A drone's camera gimbal hangs on four soft silicone dampers. This part joins them to the roll motor. 30,000 a year. Datum: crossing of roll axis (y, aft) and pitch axis (x), z up; mm.

- Dampers: necks 5.4 across, made for a 1.2 wall. Rear pair at (±12.5, 25.8), upper face z 9.4; front pair at (±4.6, -2.2), upper face z 24.2.
- Roll motor, 14 across: rear face y 25.5, three M1.6 threads on an 8 circle, one at the top; its centre needs a 3 hole.
- Camera and yoke roll ±50°, sweeping a radius of 22 as far aft as y 17, beyond which only the yoke's lugs reach; inside it a strip 3 wide at x 0 stays free, above a line from y 2, z 22 to y 18, z 12.5.
- At 50°, the yoke's lugs strike from below at x ±10, y 20, z 8.2.
- Above z 13.8 there is room only within x ±10, y -7.7 to 20.6, up to z 28.6.
- Gimbal 20 g; 0.8 N in a hard landing.

The dampers lie on two levels, 14.8 mm apart, with the rolling camera between them. So the part is a plate behind the camera, a neck, and a tongue that reaches forward over it. Polycarbonate is tough enough for a thin bracket that takes knocks, and moulding makes it in one piece.

Plate and tongue are 1.2 mm thick, as the dampers ask, with 1.7 mm of material around the holes. The tongue's underside at z 23 passes 1 mm over the sweep. The neck is 12 mm wide at the top and leans forward 1°, so that both its faces leave the mould.

Thin plates alone would let the tongue nod. A 1 mm spine stiffens tongue and neck from below, in the strip that the gimbal never enters.

The motor screws to a wall about 1.3 mm thick, backed by two gussets. The plate's underside at z 8.2 also serves as the roll stop.

The part in CadQuery (millimetres):

```python
"""Gimbal mount."""

import math
import cadquery as cq

SIDES = (1, -1)
WALL = 1.2
THIN = 1.0
DRAFT, SHUT_OFF = 1.0, 3.0                  # degrees: lean of the neck, and of its sides, beside which the mould's halves shut on each other
LEAD_IN = 0.3
DECK = 31.6
GIMBAL = (0, -60.8, 17.8)                   # the part's datum in the drone's coordinates, in which DECK, DORMER, DORMER_BACK and DAMPERS are given
YOKE_BACK = 17.0
ROLL_D = 14.0
ROLL_L = 8.5
ROLL_PCD = 8.0
MOUNT_WALL = 1.4
DORMER_BACK = -40.2
DORMER = 46.4
DAMPERS = [(12.5, -35.0, DECK), (4.6, -63.0, DORMER)]       # where they hang: behind and ahead of the gimbal's centre of mass
DAMPER_H = 4.4
DAMPER_NECK = 5.4


def lean(height, angle=DRAFT):
    return abs(height) * math.tan(math.radians(angle))


def whole(half):
    """A symmetric line from its half, which starts on or beside the middle plane."""
    return [(-x, v) for x, v in half[::-1] if x] + list(half)


def prism(points, half_width):
    """A polygon (y, z) extruded to both sides of the middle plane."""
    return cq.Workplane("YZ").polyline(points).close().extrude(half_width, both=True)


def rib(x0, x1, y0, y1, root, tip, draft=0.6, r=0):
    """A drafted rib, pad or pocket, with its sizes at the tip and corners of radius r."""
    ends = []
    for level, grow in ((root, lean(tip - root, draft)), (tip, 0)):
        end = cq.Sketch().rect(x1 - x0 + 2 * grow, y1 - y0 + 2 * grow)
        if r:
            end = end.vertices().fillet(r + grow).reset()
        ends.append(end.moved(cq.Location(cq.Vector((x0 + x1) / 2, (y0 + y1) / 2, level))))
    return cq.Workplane("XY").placeSketch(*ends).loft(ruled=True)


MOUNT_TOP = DECK - DAMPER_H - GIMBAL[2]
NECK_Y, NECK_HALF, TONGUE_TOP = DORMER_BACK - 1 - WALL - GIMBAL[1], 6.0, DORMER - DAMPER_H - GIMBAL[2]


def make_gimbal_mount():
    """A plate on the rear dampers, a neck and tongue that reach over the camera to the front ones, and a wall that carries the roll motor"""
    top, wall, edge = MOUNT_TOP, YOKE_BACK + ROLL_L, DAMPER_NECK / 2 + 1.7
    (x, back), (nose_x, front) = [(x, y - GIMBAL[1]) for x, y, _ in DAMPERS]

    plate = rib(-x - edge, x + edge, NECK_Y, wall + 5.5, top, top - WALL, r=3)
    motor_wall = (
        cq.Workplane("XZ", origin=(0, wall, 0))
        .polyline(whole([(4, -ROLL_D / 2), (ROLL_D / 2 - 0.3, -ROLL_D / 2 + 2), (ROLL_D / 2 + 1, top - 0.5)]))
        .close()
        .extrude(-MOUNT_WALL)
    )
    mount = plate.union(motor_wall).cut(
        prism([(wall + MOUNT_WALL, top - WALL), (wall + MOUNT_WALL - lean(top + ROLL_D / 2, 0.6), -ROLL_D / 2), (wall + 2, -ROLL_D / 2), (wall + 2, top - WALL)], 10)
    )

    # gussets
    gusset = (
        cq.Workplane("YZ", origin=(6.2, 0, 0))
        .polyline([(wall + 1, top - 0.5), (wall + 1, 2), (wall + 1.4, 2), (wall + 5, top - 0.5)])
        .close()
        .extrude(1)
    )
    mount = mount.union(gusset).union(gusset.mirror("YZ"))

    # The neck leans forward, so that both its faces draw
    foot, head = NECK_Y, NECK_Y - lean(TONGUE_TOP - top)
    neck = prism(
        [(foot, top - WALL), (foot + WALL, top), (head + WALL, TONGUE_TOP), (head, TONGUE_TOP - WALL)], NECK_HALF + 1
    ).intersect(rib(-NECK_HALF, NECK_HALF, head - 1, foot + 2, top - WALL, TONGUE_TOP, draft=SHUT_OFF))
    tongue = (
        cq.Workplane("XY", origin=(0, 0, TONGUE_TOP - WALL))
        .polyline(whole([(nose_x + edge, front - edge), (nose_x + edge, front + edge), (NECK_HALF, head - 4), (NECK_HALF, head + WALL)]))
        .close()
        .extrude(WALL)
        .edges("|Z")
        .edges("<Y")
        .fillet(3)
    )

    # Its spine lies in the strip that camera and yoke never sweep
    spine = prism(
        [(front + edge, TONGUE_TOP - WALL), (foot, top + 3.9), (foot + WALL / 2, top + 3.9), (head + WALL / 2, TONGUE_TOP - WALL / 2), (front + edge, TONGUE_TOP - WALL / 2)], 2
    ).intersect(rib(-THIN / 2, THIN / 2, front, foot + WALL, TONGUE_TOP, top + 3))
    heel = prism([(foot + WALL / 2, top), (foot + WALL / 2, top + 3.2), (wall + 2, top)], THIN / 2)
    mount = mount.union(neck).union(tongue).union(spine).union(heel)

    # The holes for the dampers' necks, chamfered on the face from which the heads are pulled through
    for dx, dy, level in [(x, back, top), (nose_x, front, TONGUE_TOP)]:
        mount = (
            mount.copyWorkplane(cq.Workplane("XY", origin=(0, 0, level)))
            .pushPoints([(side * dx, dy) for side in SIDES])
            .cskHole(DAMPER_NECK, DAMPER_NECK + 2 * lean(LEAD_IN, 30), 60)
        )

    front_face = cq.Workplane("XZ", origin=(0, wall, 0))
    mount = mount.copyWorkplane(front_face).pushPoints([(0, 0)]).hole(3)
    return mount.copyWorkplane(front_face).polarArray(ROLL_PCD / 2, 90, 360, 3).hole(1.8)


result = make_gimbal_mount()
```
